A cheap beginner's quadcopter needs a propeller that turns clockwise seen from above. Heights are in mm above the ground.

- Performance: about 53 g of lift at 6,400 rpm, with 6.5 mN·m at the shaft.
- Room: the nearest rotor axis is 172 away and its disc is the same size. The open craft, with axes 172 and 183 apart, may measure 360 at most. A fixed cap below ends at z 41.3.
- Drive: a spigot 4.4 across with flats 3.5 apart, from z 45 to 50, standing on a collar 7 across.
- Fixing: one 1.7 × 6 screw from above.
- A trim cap, 8.2 across with a 6.2 bore, is held by a rubber ring, 4.5 bore and 1 cord, on top of the hub.
- Beginners hit walls and furniture. The blades should bend rather than break.
- 200,000 a year.

Polypropylene bends in a knock and springs back, and it moulds cheaply with the hub in one piece.

Two blades make a 140 mm disc. That leaves 32 mm to the next disc and 323 mm over the craft's longer side. The blade angle falls from 18° at 21 mm radius to 10° at 61 mm, because the outer part moves faster. The blade is widest near 21 mm and about 10 mm wide at the tip, and thins outward from about 1.55 mm at the hub to under 0.9 mm. At 6,400 rpm the tips reach 47 m/s. Even a blade of constant section would see only about 1 MPa from its own pull.

The hub is 8.2 mm across. Its socket is 0.06 mm larger all round than the spigot, and the flats take the torque. A 4.6 mm nipple on top stretches the rubber ring a little and carries the screw's head.

CAD program (CadQuery, mm):

```python
"""Propeller B."""

import math
import cadquery as cq

FINE_DRAFT = 0.8  # ribs, bosses and bores
BIG_CLEAR = 1.9
SEAT_Z = 41.7
SPIGOT_D = 4.4
SPIGOT_FLATS = 3.5
SPIGOT_H = 5
HUB_Z = 45
HUB_D = 8.2
HUB_H = 6
NIPPLE_D, NIPPLE_H = 4.6, 1.6  # carries the ring that grips the cap
PROP_R, BLADE_Z, BLADE_EDGE = 70, 3.1, 0.7
BLADE_ROWS = [(1, 33, 1.7, 4.4, 4.8), (11, 23.5, 1.3, 7.3, 8.3), (21, 18, 1.15, 8.0, 10.3), (31, 15, 1.05, 7.9, 10.0), (41, 13, 1.0, 7.3, 8.9), (51, 11.3, 0.95, 6.7, 7.8), (61, 10, 0.9, 6.1, 6.7), (71, 9, 0.85, 5.5, 5.6)]  # radius, pitch angle, thickness, reach ahead and behind
BLADE_OUTLINE = [(2, 3.2), (16, 7.5), (PROP_R - 0.6, 5.1), (PROP_R, -5.2), (21, -9.6), (2, -3.4)]
CAMBER = 0.035


def rise(angle):
    return math.tan(math.radians(angle))


def spigot(grow):
    r, flat = SPIGOT_D / 2 + grow, SPIGOT_FLATS / 2 + grow
    x = math.sqrt(r**2 - flat**2)
    return (
        cq.Workplane("XY", origin=(0, 0, HUB_Z))
        .moveTo(x, -flat)
        .threePointArc((r, 0), (x, flat))
        .lineTo(-x, flat)
        .threePointArc((-r, 0), (-x, -flat))
        .close()
    )


def blade_line(row, lift):
    """Trailing, middle and leading point of a blade's section: its upper (1) or lower (-1) face, or its camber line (0)."""
    _, angle, thick, ahead, behind = row
    level, steep = HUB_Z + BLADE_Z, math.cos(math.radians(angle))
    spots = ((-behind, BLADE_EDGE, 0), ((ahead - behind) / 2, thick, CAMBER * (ahead + behind)), (ahead, BLADE_EDGE, 0))
    return [(y, level + y * rise(angle) + bow + lift * t / 2 / steep) for y, t, bow in spots]


def make_propeller_a():
    """Turns anticlockwise from above."""
    sections = []
    for row in BLADE_ROWS:
        upper, lower = blade_line(row, 1), blade_line(row, -1)
        section = (
            cq.Workplane("YZ", origin=(row[0], 0, 0))
            .moveTo(*lower[0])
            .threePointArc(lower[1], lower[2])
            .lineTo(*upper[2])
            .threePointArc(upper[1], upper[0])
            .close()
        )
        sections.append(section.val())

    outline = cq.Workplane("XY", origin=(0, 0, SEAT_Z)).polyline(BLADE_OUTLINE).close().extrude(14)
    for corner, radius in zip(BLADE_OUTLINE[1:5], (30, 2.2, 1.6, 28)):
        outline = outline.edges(cq.selectors.NearestToPointSelector((*corner, SEAT_Z + 7))).fillet(radius)
    blade = cq.Workplane(obj=cq.Solid.makeLoft(sections)).intersect(outline)

    hub = (
        cq.Workplane("XY", origin=(0, 0, HUB_Z))
        .circle(HUB_D / 2 + HUB_H * rise(FINE_DRAFT))
        .extrude(HUB_H, taper=FINE_DRAFT)
        .faces(">Z")
        .workplane()
        .circle(NIPPLE_D / 2)
        .extrude(NIPPLE_H)
        .faces(">Z")
        .edges()
        .chamfer(0.15)
    )
    bore = cq.Workplane("XY", origin=(0, 0, HUB_Z)).circle(BIG_CLEAR / 2).extrude(HUB_H + NIPPLE_H)
    return (
        hub.union(blade)
        .union(blade.rotate((0, 0, 0), (0, 0, 1), 180))
        .cut(spigot(0.06).extrude(SPIGOT_H, taper=FINE_DRAFT))
        .cut(bore)
    )


def make_propeller_b():
    """Turns clockwise from above."""
    return make_propeller_a().mirror("XZ")


result = make_propeller_b()
```
